One boom of a full-size lander mock-up ends in a small dummy horn antenna. Visitors see it from a few metres away; it has no electrical function.

- Mates with the open, square-cut end of a horizontal aluminium tube, 35 mm outside and 31 mm inside. Its bore is clear for at least 50 mm; outside, a dummy sensor block begins 25 mm from the end.
- Must read as a horn that widens outwards, at least 65 mm across at its mouth.
- Stands out from the tube's end by 45 mm at most.
- Weighs 400 g at most, because the boom sticks out about 0.7 m from its clamp.
- Stays on if someone pulls it with 200 N.
- Indoors, dusty. It never has to come off.
- One a year.

A round shape for a round tube, wanted once: I turn it from 6061 bar in one piece, plug and horn together. A spun horn would be lighter but would need a mandrel and a separate plug.

The plug is 30.7 mm in diameter and 30 mm long, which leaves 0.15 mm all round for epoxy in the tube. Its bond area is π × 30.7 × 30 = 2,900 mm², so a 200 N pull gives 0.07 MPa.

Outside, the first 6 mm keep the tube's 35 mm diameter, so the joint looks continuous. A cone then widens over 20 mm to 76 mm, and a 10 mm rim ends it. The whole stands out 36 mm. The front stays closed and flat. Solid, the piece has about 124 cm³ and weighs 335 g, inside the limit, so I don't hollow it.

The part in OpenSCAD (millimetres):

```openscad
// Boom horn.

$fn = 180;

BOND = 0.3;
BOOM_D = 35;
BOOM_WALL = 2;
HORN_D = 76;
HORN_L = 36;
PLUG_L = 30;
CHAMFER = 1;

plug = BOOM_D / 2 - BOOM_WALL - BOND / 2;

// Half section of (radius, z), turned about z
rotate_extrude()
    polygon([
        [0, -PLUG_L],
        [plug - CHAMFER, -PLUG_L],
        [plug, -PLUG_L + CHAMFER],
        [plug, 0],
        [BOOM_D / 2, 0],
        [BOOM_D / 2, 6],
        [HORN_D / 2, HORN_L - 10],
        [HORN_D / 2, HORN_L - CHAMFER],
        [HORN_D / 2 - CHAMFER, HORN_L],
        [0, HORN_L]
    ]);
```
